- A robot's turret turns on a fixed base. This part stands still on the turning axis, guards the cables that pass up the middle, and keeps the gear grease away from them.
- Datum: the underside of the base's deck, heights upward.
- Deck: 20 mm thick, bore 60.05, with a groove for a 60 × 2.5 O-ring in its underside. M5 threads at 60°, 180° and 300° on a 78 mm circle.
- Nine screw heads, 18 mm across, sit under the deck on a 120 mm circle.
- Turret: a 60 × 80 × 8 lip seal at heights 115.5 to 123.5, turning ±170° at up to 195°/s. The turret's deck ends at 124.
- A gear with a 64 mm bore spins round the part.
- Inside: eight cables and hoses of 18, 17, 12, 12, 9, 6, 4.5 and 4.5 mm, which twist and rub.
- Quantity: 600 a year.

The seal and the deck fix the outside at 60 mm. A 3 mm wall leaves a 54 mm bore, of which the cables fill about 36%, so they can still twist.

The lip runs on this part, so I choose C45: the seal's track can be induction hardened and then ground. The tube is turned from hollow bar, which saves boring out the core.

A 4 mm flange, 92 mm across, closes the O-ring's groove from below and takes three M5 screws. It clears the ring of screw heads, whose inner edge lies at 102 mm. The tube ends at 129, which is 5 mm above the turret's deck, so cables can't touch the seal.

Both mouths are flared and blunt, because the harness turns in them: the lower opens by 4 mm on the radius, the upper by 2.

The tube goes up through the seal from below, against the lip. Its top chamfer narrows it only to 59 mm, and a lip seal for a 60 mm shaft wants about 56, so the bare end could catch the lip and tear it. A chamfer down to 56 mm on the tube itself would cut into the flared mouth, which opens to 58. So I have the tube fitted with a smooth, greased plug in its upper mouth: the plug's 59 mm shoulder lies on the tube's end, and from there it carries the chamfer on to 56 mm at the same slope, over 4.5 mm. A sleeve over the tube wouldn't pass the deck's 60.05 mm bore. The plug is drawn out upward before the cables go in; it is an assembly tool, used again for each robot.

The model, in build123d:

```python
"""Turret guard tube. The underside of the base's deck lies at z = 36, and z points up."""

import itertools
import math
from collections import namedtuple
from build123d import *

UP, DOWN = Vector(0, 0, 1), Vector(0, 0, -1)
LEFT = Vector(0, 1, 0)
DRAFT = 1.5  # degrees; the taper of plug() unless told
STOCK = 2
LEAD = 0.5  # chamfer at the mouth of a seat
EDGE_BREAK = 0.3  # chamfer on the cut edges that a hand meets; small pieces are tumbled instead
PITCH = {3: 0.5, 4: 0.7, 5: 0.8, 6: 1, 8: 1.25, 10: 1.5, 12: 1.75, 16: 2, 20: 1.5}  # M20 x 1.5 is the thread of panel fittings, EN 60423
CLEARANCE = {3: 3.4, 4: 4.5, 5: 5.5, 6: 6.6, 8: 9, 10: 11, 12: 13.5, 16: 18}


def sin(degrees):
    return math.sin(math.radians(degrees))


def cos(degrees):
    return math.cos(math.radians(degrees))


def plane(at, way):
    """The plane through a point that looks along way."""
    return Plane(origin=at, x_dir=(0, 1, 0) if abs(way.X) > 1e-6 else (1, 0, 0), z_dir=way)


def on(at, way):
    return Location(plane(at, way))


def spots(at, way, pairs):
    return [plane(at, way).from_local_coords(pair) for pair in pairs]


def ring(at, way, circle, count, start=0):
    return spots(at, way, [(circle / 2 * cos(start + 360 * k / count), circle / 2 * sin(start + 360 * k / count)) for k in range(count)])


def flipped(circles):
    return [(u, -v, r) for u, v, r in circles[::-1]]


def arcs(circles):
    """For each circle of an outline: where its arc starts, its middle and its end."""
    ways = [math.degrees(math.atan2(b[1] - a[1], b[0] - a[0]) + math.asin((a[2] - b[2]) / math.dist(a[:2], b[:2]))) for a, b in zip(circles, circles[1:] + circles[:1])]
    found = []
    for (u, v, r), come, go in zip(circles, ways[-1:] + ways, ways):
        turn = (go - come) % 360 if r >= 0 else -((come - go) % 360)
        found.append([(u + r * sin(come + turn * f), v - r * cos(come + turn * f)) for f in (0, 0.5, 1)])
    return found


def outline(circles):
    bends, edges = arcs(circles), []
    for (start, middle, end), following in zip(bends, bends[1:] + bends[:1]):
        if math.dist(start, end) > 1e-6:
            edges.append(Edge.make_three_point_arc(start, middle, end))
        edges.append(Edge.make_line(end, following[0]))
    return Face(Wire(edges))


def slab(circles, at, way, high, draft=0, edge=0):
    """An outline extruded along way, with draft, and with its far edge rounded. Seen from the left, v still points up."""
    base = plane(at, way)
    with BuildPart() as body:
        extrude(base * outline(flipped(circles) if way in (LEFT, DOWN) else circles), amount=high, dir=way, taper=draft)
        if edge:
            fillet(body.faces().sort_by(Axis(at, way))[-1].edges(), edge)
    return body.part


def turned(profile, at=(0, 0, 0), way=UP):
    """A profile of (radius, height) or (radius, height, corner radius), revolved about way."""
    with BuildPart() as body:
        with BuildSketch(Plane.XZ) as section:
            Polygon(*[p[:2] for p in profile], align=None)
            for p in profile:
                if len(p) > 2:
                    fillet(section.vertices().sort_by_distance(p[:2])[0], p[2])
        revolve(axis=Axis.Z)
    return on(at, way) * body.part


def plug(d, at, way, length, draft=DRAFT):
    return Solid.make_cone(d / 2, d / 2 - length * math.tan(math.radians(draft)), length, plane(at, way))


def block(x0, x1, y0, y1, z0, z1):
    return Solid.make_box(x1 - x0, y1 - y0, z1 - z0, Plane((x0, y0, z0)))


Screws = namedtuple("Screws", "points way m length grip standard", defaults=("ISO4762",))
Facing = namedtuple("Facing", "at way w h high")
Seat = namedtuple("Seat", "at way d high mouth island", defaults=(0, 0))
Mouth = namedtuple("Mouth", "at way d")  # the lead-in of a seat that is bored from the other side
Pocket = namedtuple("Pocket", "at way shape high")
Undercuts = namedtuple("Undercuts", "at way toward floor wide")  # screw seats behind a flange: toward each of some points, and from floor outward
Rim = namedtuple("Rim", "at way openings outline", defaults=((0, 0), True))  # the broken edges of a face: its openings between two mean diameters, and its outline
Holes = namedtuple("Holes", "points way d depth kind fine lead", defaults=("drill", 0, 0))  # drill, sink (it ends in the drill's point), flat, ream, bottom (reamed down to the point) or tap; the pitch of a fine thread; a countersunk mouth


def pitch_of(holes):
    return holes.fine or PITCH[holes.d]


def cleared(screws, sunk=0):
    return Holes([Vector(p) + screws.way * sunk for p in screws.points], screws.way, CLEARANCE[screws.m], screws.grip + sunk + 0.5)


def swept(cut):
    """What a feature takes away."""
    if isinstance(cut, Facing):
        return [plane(cut.at, cut.way) * block(-cut.w / 2, cut.w / 2, -cut.h / 2, cut.h / 2, 0, cut.high)]
    if isinstance(cut, Pocket):
        return [slab(cut.shape, cut.at, cut.way, cut.high)]
    if isinstance(cut, Mouth):
        return [plug(cut.d + 2 * LEAD, cut.at, -cut.way, 2 * LEAD, 45)]
    if isinstance(cut, Undercuts):
        return [Plane(cut.at, x_dir=p - Vector(cut.at), z_dir=cut.way) * block(cut.floor, cut.floor + 20, -50, 50, -cut.wide, 0) for p in cut.toward]
    if isinstance(cut, Seat):
        r, inner = cut.d / 2, cut.island / 2
        wall = [(r, cut.mouth - LEAD), (r + LEAD, cut.mouth), (r + LEAD, cut.mouth + 0.01), (r, cut.mouth + 0.01)] if cut.mouth else []
        return [turned([(inner, 0), (r, 0), *wall, (r, cut.high), (inner, cut.high)], cut.at, cut.way)]
    over, point = (STOCK + 0.3, 0.3 * cut.d) if cut.kind in ("sink", "bottom") else (0.3, 0)
    profile = [(0, over), (cut.d / 2, over), (cut.d / 2, -cut.depth), (0, -cut.depth - point)]
    if cut.kind in ("tap", "ream"):  # the drill goes on below the thread or the reamed length
        r, deep = ((cut.d - pitch_of(cut)) / 2, cut.depth + 2.5 * pitch_of(cut)) if cut.kind == "tap" else (cut.d / 2 - 0.1, cut.depth + 1)
        profile[3:] = [(r, -cut.depth), (r, -deep), (0, -deep - 0.36 * r)]
    if cut.lead:
        profile[1:2] = [(cut.d / 2 + cut.lead + over, over), (cut.d / 2, -cut.lead)]
    hole = turned(profile)
    return [on(p, cut.way) * hole for p in cut.points]


def rim_faces(skin, rim):
    return [each for each in skin if each.is_planar and abs((each.center() - rim.at).dot(rim.way)) < 0.01 and each.normal_at().dot(rim.way) > 0.999]


def rim_edges(skin, rim):
    """Among the faces of a part: those edges of the rim from which a side falls away."""
    wires = [wire for flat in rim_faces(skin, rim) for wire in [flat.outer_wire()] * rim.outline + [w for w in flat.inner_wires() if rim.openings[0] < w.length / math.pi < rim.openings[1]]]
    found = [edge for wire in wires for edge in wire.edges()]
    return [edge for side in skin for edge in side.edges() if edge in found and side.distance_to(edge @ 0.5 - rim.way * EDGE_BREAK) < EDGE_BREAK / 2]


def machine(cuts):
    """Takes the features off the part that is being built. Rims that follow each other are broken at once, since they may meet."""
    for kind, run in itertools.groupby(cuts, type):
        if kind is Rim:
            chamfer(list(dict.fromkeys(edge for rim in run for edge in rim_edges(faces(), rim))), EDGE_BREAK)
        else:
            for cut in run:
                add(swept(cut), mode=Mode.SUBTRACT)


DECK_LOW = 36
GUARD, GUARD_WALL, GUARD_FLANGE, GUARD_TOP = 60, 3, 92, 165
GUARD_SCREWS = Screws(ring((0, 0, DECK_LOW - 4), DOWN, 78, 3, 60), DOWN, 5, 10, 4)
GUARD_BORE = GUARD / 2 - GUARD_WALL
# The top chamfer ends at 59: for fitting, a tapered plug in the upper mouth carries it on to 56, to spare the seal's lip.
GUARD_PROFILE = [(GUARD_BORE + 4, DECK_LOW - 4), (GUARD_FLANGE / 2, DECK_LOW - 4), (GUARD_FLANGE / 2, DECK_LOW), (GUARD / 2, DECK_LOW), (GUARD / 2, GUARD_TOP - 1.5), (GUARD / 2 - 0.5, GUARD_TOP),
                 (GUARD_BORE + 2, GUARD_TOP), (GUARD_BORE + 1, GUARD_TOP - 0.8), (GUARD_BORE + 0.3, GUARD_TOP - 2.2), (GUARD_BORE, GUARD_TOP - 4.5),
                 (GUARD_BORE, DECK_LOW + 3), (GUARD_BORE + 0.5, DECK_LOW - 0.5), (GUARD_BORE + 2, DECK_LOW - 3)]
GUARD_CUTS = [cleared(GUARD_SCREWS)]
casting = (turned(GUARD_PROFILE), [])
cuts = GUARD_CUTS

outer, rooms = casting
with BuildPart() as piece:
    add(outer)
    for room in rooms:
        add(room, mode=Mode.SUBTRACT)
    machine(cuts)

result = piece.part
```
